- Upper half of a folding propeller's hub: it holds the top ends of the two bolts on which the blades swing.
- Datum: top face of the hub's middle block, 32 mm wide and 30 mm long, centred on the rotor's axis; the blades' bolts lie along y.
- Four M3 screws at (±11, ±11) mm clamp the cap to the block.
- Two bolts with 7.94 mm shoulders at (0, ±35) mm. The undersides of their heads lie 3.0 mm above the datum.
- Under the cap, round each bolt: a blade's washer, its top 0.2 mm below the datum, and on it a curved spring washer, 16 mm across. This needs 0.5 mm of height to press with 30 N.
- Load: each blade pulls its bolt outward with about 2 kN at 4,000 rpm, half of it on the cap.
- Outdoors, with spray. 18,000 a year.

Without the cap, each bolt would stand in the hub like a post and bend under 2 kN. With it, the bolt is held at both ends.

The cap is 3 mm thick, as the bolt heads demand. Under each bolt a recess, 16.6 mm across and 0.3 mm deep, adds to the 0.2 mm already there and gives the spring washer its 0.5 mm. That leaves 2.7 mm of bore: 1,000 N / (2.7 x 7.94 mm) = 47 MPa, easy for 6061-T6.

The 8 mm bores must line up with those in the hub, so the cap is milled; a laser-cut plate would still need its bores and recesses machined. Round ends of 11 mm radius leave 7 mm of metal round each bore.

A rib, 9 mm wide and 2 mm high, runs 46 mm along the middle between the screw heads. It stiffens the cap where it leaves the block. Anodising guards against spray.

The part in FreeCAD (millimetres):

```python
"""Hub cap."""

import FreeCAD as App
import Part
from FreeCAD import Vector

CLEAR = {3: 3.4, 4: 4.5, 5: 5.5}


def corners(x, y):
    return [(x, y), (-x, y), (-x, -y), (x, -y)]


def both_sides(half):
    return [*half, *[(-x, y) for x, y in reversed(half) if x]]


HUB_SCREWS = corners(11, 11)
BOLT_Y = 35
BOLT_BORE = 8
WAVE_D = 16
WAVE_ROOM = 0.3
WAVE_PLAY = 0.6
HUB_BLOCK = 15
HUB_CAP_T = 3
HUB_RIB_H = 2


def hub_plate():
    points = [Vector(x, y, 0) for x, y in both_sides(
        [(7, -30), (16, -HUB_BLOCK + 1), (16, HUB_BLOCK - 1), (7, 30)])]
    plate = Part.Face(Part.makePolygon(points + points[:1])).extrude(Vector(0, 0, HUB_CAP_T))
    # each boss is turned so that its seam lies inside the plate
    bosses = [
        Part.makeCylinder(11, HUB_CAP_T, Vector(0, y, 0)).rotated(Vector(0, y, 0), Vector(0, 0, 1), turn)
        for y, turn in ((BOLT_Y, -90), (-BOLT_Y, 90))
    ]
    plate = plate.multiFuse(bosses).removeSplitter()
    upright = [e for e in plate.Edges
               if e.BoundBox.ZLength > HUB_CAP_T / 2 and abs(e.CenterOfMass.y) < 32]
    return plate.makeFillet(7, upright)


HUB_RIB = (46, 9)


def hub_rib():
    length, width = HUB_RIB
    r = width / 2
    y = length / 2 - r
    z = HUB_CAP_T
    outline = Part.Wire([
        Part.LineSegment(Vector(r, -y, z), Vector(r, y, z)).toShape(),
        Part.Arc(Vector(r, y, z), Vector(0, y + r, z), Vector(-r, y, z)).toShape(),
        Part.LineSegment(Vector(-r, y, z), Vector(-r, -y, z)).toShape(),
        Part.Arc(Vector(-r, -y, z), Vector(0, -y - r, z), Vector(r, -y, z)).toShape(),
    ])
    return Part.Face(outline).extrude(Vector(0, 0, HUB_RIB_H))


cap = hub_plate().fuse(hub_rib()).removeSplitter()

holes = [Part.makeCylinder(CLEAR[3] / 2, HUB_CAP_T + HUB_RIB_H + 2, Vector(x, y, -1))
         for x, y in HUB_SCREWS]
for y in (BOLT_Y, -BOLT_Y):
    holes.append(Part.makeCylinder(BOLT_BORE / 2, HUB_CAP_T + HUB_RIB_H + 2, Vector(0, y, -1)))
    holes.append(Part.makeCylinder((WAVE_D + WAVE_PLAY) / 2, WAVE_ROOM, Vector(0, y, 0)))
for hole in holes:
    cap = cap.cut(hole)

result = cap.removeSplitter()
Part.show(result)
```
